Link a gear motor to a track sprocket, so that the chain's pull never reaches the gearbox. Positions are along the axis, from the track's middle, outward positive.

- Bearings, 10 × 19 × 5: from −5.5 to −0.5 and from 3.5 to 8.5. Their inner rings are 12.9 in outside diameter. Loose collars fill the gaps between the rings and from there to the hub.
- Sprocket hub: 10 mm bore, from 10 to 22.5, with a keyway for a 3 × 3 × 10 key. Hub, collars and rings must be clamped endwise.
- Motor shaft: 8 mm with a flat of 7, its tip at −9, the flat 12 long. The motor must pull off inboard.
- Room inboard of −6: 19 mm in diameter, as far as −22.

Peak torque is 3 N m. The chain pulls at the track's middle, with up to 335 N when a stone jams it. 600 a year.

Pull and torque meet where the hub begins. With the key's seat cut in, a 10 mm shaft sees 335 × 10.5 = 3.5 N m of bending there, or 44 MPa, and 17 MPa of torsion. C45 carries that easily, and it also stands the pressure on key and flat. The shaft is turned, milled, broached and blackened.

A 12.5 mm shoulder at −5.5 stops the inner bearing; it is smaller than the ring's 12.9 mm, so it clears the seal. The outer end stops at 22, half a millimetre inside the hub. A screw in the M4 thread, 10 mm deep, can therefore clamp hub, collars and rings against the shoulder.

Inboard, the shaft widens to 16 mm for a D-shaped socket, 12 mm deep, with 0.04 mm of play. The motor's shaft slides in and out with no screw to reach. A 7 mm pilot hole is drilled 1 mm deeper, and a countersink helps the shaft in. The broach cuts some 100 mm³ of chips, but the room left below it holds only about 65 mm³, drill point included. It must therefore stop at 6 and at 10 mm, for the 7 mm drill to clear them.

CAD program (FreeCAD, mm):

```python
"""Drive shaft. Its D-shaped socket slides onto the gear motor's 8 mm shaft with its flat of 7; a key drives the sprocket."""

import FreeCAD as App
import Part
from FreeCAD import Vector

LEAD_IN = 0.3
BOSS_U = 22.5
SLIP = 0.01
SHAFT_D = 8
SHAFT_FLAT = 7
JOURNAL_D = 10
DRIVE_BEARING_W = 5
HOUSING_U = 8.5
COLLAR_D = 12.5
COLLAR_L = 4
DRIVE_BEARING_US = (HOUSING_U - 2 * DRIVE_BEARING_W - COLLAR_L, HOUSING_U - DRIVE_BEARING_W)
SOCKET_D, SOCKET_U0, SOCKET_U1, SOCKET_DEPTH, SOCKET_PLAY, SOCKET_SINK, CHIP_ROOM = 16, -20.5, -6.5, 12, 0.04, 9.5, 1
KEY_W = 3
KEY_L = 10
KEY_IN_SHAFT = 1.8
SHAFT_END_U = BOSS_U - 0.5  # the end screw clamps hub, collars and inner rings against the shaft's shoulder
END_SCREW = 4
END_TAP = 10

SOCKET_R, SOCKET_FLAT = (SHAFT_D + SOCKET_PLAY) / 2, SHAFT_FLAT - (SHAFT_D - SOCKET_PLAY) / 2
SOCKET_PILOT_X = (SHAFT_FLAT - SHAFT_D) / 2  # the largest round hole that lies within the D
KEY_X = JOURNAL_D / 2 - KEY_IN_SHAFT
SHAFT_PROFILE = [
    (0, SHAFT_END_U),
    ((JOURNAL_D - SLIP) / 2 - LEAD_IN, SHAFT_END_U), ((JOURNAL_D - SLIP) / 2, SHAFT_END_U - LEAD_IN),
    ((JOURNAL_D - SLIP) / 2, DRIVE_BEARING_US[0]), (COLLAR_D / 2, DRIVE_BEARING_US[0]), (COLLAR_D / 2, SOCKET_U1),
    (SOCKET_D / 2 - LEAD_IN, SOCKET_U1), (SOCKET_D / 2, SOCKET_U1 - LEAD_IN),
    (SOCKET_D / 2, SOCKET_U0 + LEAD_IN), (SOCKET_D / 2 - LEAD_IN, SOCKET_U0),
    (0, SOCKET_U0)]

points = [Vector(r, 0, z) for r, z in SHAFT_PROFILE]
profile = Part.Face(Part.makePolygon(points + points[:1]))
shaft = profile.revolve(Vector(0, 0, 0), Vector(0, 0, 1), 360)

end_hole = Part.makeCylinder(END_SCREW / 2, END_TAP, Vector(0, 0, SHAFT_END_U - END_TAP))  # M4
shaft = shaft.cut(end_hole)

pilot_base = Vector(SOCKET_PILOT_X, 0, SOCKET_U0)
pilot = Part.makeCylinder(SHAFT_FLAT / 2, SOCKET_DEPTH + CHIP_ROOM, pilot_base)
sink = Part.makeCone(SOCKET_SINK / 2, SHAFT_FLAT / 2, (SOCKET_SINK - SHAFT_FLAT) / 2, pilot_base)
shaft = shaft.cut(pilot).cut(sink)

socket = Part.makeCylinder(SOCKET_R, SOCKET_DEPTH, Vector(0, 0, SOCKET_U0))
socket = socket.cut(Part.makeBox(SHAFT_D, SHAFT_D, SOCKET_DEPTH, Vector(SOCKET_FLAT, -SHAFT_D / 2, SOCKET_U0)))
shaft = shaft.cut(socket)

keyway = Part.makeBox(KEY_W, KEY_W, 2 * KEY_L, Vector(KEY_X, -KEY_W / 2, SHAFT_END_U - KEY_L))
keyway_end = Part.makeCylinder(KEY_W / 2, KEY_W, Vector(KEY_X, 0, SHAFT_END_U - KEY_L), Vector(1, 0, 0))
shaft = shaft.cut(keyway.fuse(keyway_end).removeSplitter())

result = shaft.removeSplitter()
Part.show(result)
```
